Job: to carry the clamping force of an end screw from a keyed wheel to a ball bearing's inner ring, on two shafts in a robot's wrist. The wheel is a belt pulley on one shaft and a reducer's wave generator on the other.

Positions along the shaft, from the bevel gears' apex:
- 63: outer face of a 6001 bearing (12 × 28 mm). Only its inner ring, about 17 mm across, may be touched.
- 63 to 64.2: a fixed circlip, 23.5 mm inside.
- Up to 68: a fixed bore, 28 mm across.
- 75.5: the shaft steps from 12.01 to 10 mm.
- 76: the wheel's face. The wheel must not bear on the shaft's step.

An M4 screw clamps with about 4 kN. The shafts reach 5,000 rpm. We build 600 a year.

The wheel's face is 13 mm from the bearing, so that is the spacer's length. It ends 0.5 mm beyond the shaft's step, which makes sure that the screw clamps the wheel on the spacer and not on the step.

The two ends need different diameters. At the bearing a nose of 16.8 mm touches only the inner ring and passes through the circlip. It is 3 mm long, so the wider part begins 1.8 mm beyond the clip. That part is 22 mm across, which gives the wheel a broad, square seat and still clears the fixed bore by 3 mm all round.

Within its chamfers the nose has about 85 mm² of face, so 4 kN presses it with 47 MPa. C45 takes that without creeping, and the screw stays tight. The 12.06 mm bore slides over the shaft with 0.05 mm of play. Everything is turned from bar.

CAD program (build123d, mm):

```python
"""Pulley spacer."""

import math
from build123d import *

def polar(r, angle, about=(0, 0)):
    return about[0] + r * math.cos(math.radians(angle)), about[1] + r * math.sin(math.radians(angle))


def corners(points):
    """A polygon (x, y, radius) as the chain of circles that rounds it; a negative radius is a chamfer."""
    chain = []
    for before, here, after in zip(points[-1:] + points, points, points[1:] + points[:1]):
        p, r = Vector(*here[:2]), here[2] if len(here) > 2 else 0
        a, b = (p - Vector(*before[:2])).normalized(), (Vector(*after[:2]) - p).normalized()
        if r <= 0:
            chain += [(q.X, q.Y, 0) for q in ([p + a * r, p - b * r] if r else [p])]
        else:
            centre = p + (b - a).normalized() * (r / math.sqrt((1 + a.dot(b)) / 2))
            chain.append((centre.X, centre.Y, math.copysign(r, a.cross(b).Z)))
    return chain


def bends(chain, inset=0):
    """Each circle's arc (start, middle, end, radius, sweep) where a taut band runs anticlockwise round the chain."""
    normals = []
    for a, b in zip(chain, chain[1:] + chain[:1]):
        lean = math.acos(max(-1, min(1, (a[2] - b[2]) / math.dist(a[:2], b[:2]))))
        normals.append(math.degrees(math.atan2(b[1] - a[1], b[0] - a[0]) - lean))
    arcs = []
    for circle, come, go in zip(chain, normals[-1:] + normals, normals):
        sweep, r = (go - come) % 360 if circle[2] >= 0 else -((come - go) % 360), circle[2] - inset
        if circle[2] == 0 and (sweep < 180) == (inset > 0):
            turn = (sweep + 180) % 360 - 180
            arcs.append((*[polar(r / math.cos(math.radians(turn / 2)), come + turn / 2, circle)] * 3, 0, turn))
        else:
            sweep -= 360 * (circle[2] == 0 and sweep > 180)
            arcs.append((*(polar(r, come + sweep * k / 2, circle) for k in range(3)), r, sweep))
    return arcs


def outline(chain, inset=0, z=0):
    """The closed wire round a chain of circles (x, y, r); r is negative in an inside corner."""
    if len(chain) == 1:
        return Wire.make_circle(chain[0][2] - inset, Plane((*chain[0][:2], z)))
    arcs, sides = bends(chain, inset), []
    for (start, middle, end, r, _), following in zip(arcs, arcs[1:] + arcs[:1]):
        straight = math.dist(end, following[0]) > 0.01
        if abs(r) > 1e-6:
            sides.append(Edge.make_three_point_arc((*start, z), (*middle, z), (*(end if straight else following[0]), z)))
        if straight:
            sides.append(Edge.make_line((*end, z), (*following[0], z)))
    return Wire(sides)


def turned(profile, at=Plane.XY):
    """The solid of revolution of a closed profile (r, z, radius or chamfer)."""
    return Solid.revolve(at * (Plane.XZ * Face(outline(corners(profile)))), 360, Axis(at.origin, at.z_dir))


PULLEY_RIM = 2
BELT_LANE = (18, 30)  # from a small servo's flange face
FORK_HALF = 60
BEVEL_BEARING = (12, 28, 8)
BEVEL_BEARINGS_Z = (32, 55)
PULLEY_Z = (FORK_HALF + BELT_LANE[0] - PULLEY_RIM, FORK_HALF + BELT_LANE[1])
CIRCLIP_Z = BEVEL_BEARINGS_Z[1] + BEVEL_BEARING[2]
PULLEY_SPACER_BORE, PULLEY_SPACER_NOSE, PULLEY_SPACER_D = BEVEL_BEARING[0] + 0.06, 16.8, 22  # the nose bears on the bearing's inner ring only
PULLEY_SPACER = [
    (PULLEY_SPACER_BORE / 2, CIRCLIP_Z, -0.3), (PULLEY_SPACER_NOSE / 2, CIRCLIP_Z, -0.2), (PULLEY_SPACER_NOSE / 2, CIRCLIP_Z + 3, 0.4),
    (PULLEY_SPACER_D / 2, CIRCLIP_Z + 3, -0.3), (PULLEY_SPACER_D / 2, PULLEY_Z[0], -0.3), (PULLEY_SPACER_BORE / 2, PULLEY_Z[0], -0.3),
]

with BuildPart() as spacer:
    add(turned(PULLEY_SPACER))

result = spacer.part
```
